The robot's main electronics stand on one plate on the floor of a sealed box, 20 a year. The plate spreads their heat into the 1.5 mm floor and lifts out with everything on it.

Origin at the box's centre, x along it. The inside is 397 × 277 mm, but sockets in both ends leave only 376 mm to lift through, and a breather in the long side at −y, at x = 0, reaches in to y = −132.

Fixings (x; y):
- Motor drivers, M4: −179, −51; −76, 0, 76
- Charger, M4: −5; −102, −14
- Fuse block, M4: −8; 9, 107
- Contactors, M4: 50, 100, 130, 180; 111
- Converter, M4: 54; 18, 86
- Computer, M4: 88, 180; 44
- Circuit board on 10 mm pillars, M3: 38, 178; −103, −13
- Rubber mounts under the box, M6: −65, 115; ±118

Unit feet are 3.5 mm thick, with M4 × 8 screws. The computer gives off 15 W. The units weigh about 2.1 kg.

A flat aluminium plate does both jobs, carrying the units and taking their heat sideways to the whole floor. I cut it by laser from 5052 and leave it bare, so no paint lies in the heat's way.

Thickness comes from the threads. An M4 × 8 screw through a 3.5 mm foot reaches 4.5 mm down. In a 5 mm plate it finds enough thread and stops short of the box's floor, so no nuts are needed underneath and the plate lies flat.

It is 372 mm long, which leaves 2 mm at each end as it passes the sockets, and 260 mm wide, which leaves 2 mm at the breather. Four 6.6 mm holes let the rubber mounts' screws clamp plate and floor together.

The circuit board stands 10 mm up on pillars and gives the plate little heat. A window of 120 × 85 mm under it saves 0.14 kg.

CAD program (CadQuery, mm):

```python
"""Heat plate."""

import cadquery as cq

SIDES = (-1, 1)
PLATE = 5
CLEAR = {3: 3.4, 4: 4.5, 5: 5.5, 6: 6.6, 8: 9, 12: 13.5}
BARS = (25, 205)
BOBBIN_Y = 118
BOX_X = 90
BOX_L = 400
BOX_MOUNTS = [(x - BOX_X, s * BOBBIN_Y) for x in BARS for s in SIDES]
SOCKET_BACK = 12
DECK_HALF = BOX_L / 2 - SOCKET_BACK - 2  # the heat plate lifts out between the sockets
UNITS = {  # length, width, height, and where they stand on the heat plate: x, y, turn
    "Motor driver": ((140, 70, 26), [(-115, y, 0) for y in (-76, 0, 76)]),
    "Solar charger": ((100, 60, 26), [(-5, -58, 90)]),
    "Fuse block": ((110, 56, 28), [(-8, 58, 90)]),
    "Contactor": ((62, 34, 28), [(75, 111, 0), (155, 111, 0)]),
    "Converter": ((80, 42, 22), [(54, 52, 90)]),
    "Computer": ((104, 92, 28), [(134, 44, 0)]),
}
BOARD_AT = (108, -58)
BOARD_HOLES = [(x, y) for x in (-70, 70) for y in (-45, 45)]


def oblong(x0, x1, y0, y1, radius):
    """A plate between the given sides, with rounded corners."""
    return (
        cq.Workplane("XY")
        .center((x0 + x1) / 2, (y0 + y1) / 2)
        .rect(x1 - x0, y1 - y0)
        .extrude(PLATE)
        .edges("|Z")
        .fillet(radius)
    )


def unit_screws(name):
    (length, _, _), stands = UNITS[name]
    return [(x + s * (length / 2 - 6) * (not turn), y + s * (length / 2 - 6) * bool(turn)) for x, y, turn in stands for s in SIDES]


PILLARS = [(BOARD_AT[0] + x, BOARD_AT[1] + y) for x, y in BOARD_HOLES]

plate = (
    oblong(-DECK_HALF, DECK_HALF, -130, 130, 8)
    .cut(oblong(BOARD_AT[0] - 60, BOARD_AT[0] + 60, BOARD_AT[1] - 40, BOARD_AT[1] + 45, 8))
    .faces(">Z")
    .workplane(origin=(0, 0, 0))
    .pushPoints(BOX_MOUNTS)
    .hole(CLEAR[6])
    .pushPoints([p for name in UNITS for p in unit_screws(name)])
    .hole(4)
    .pushPoints(PILLARS)
    .hole(3)
)

result = plate
```
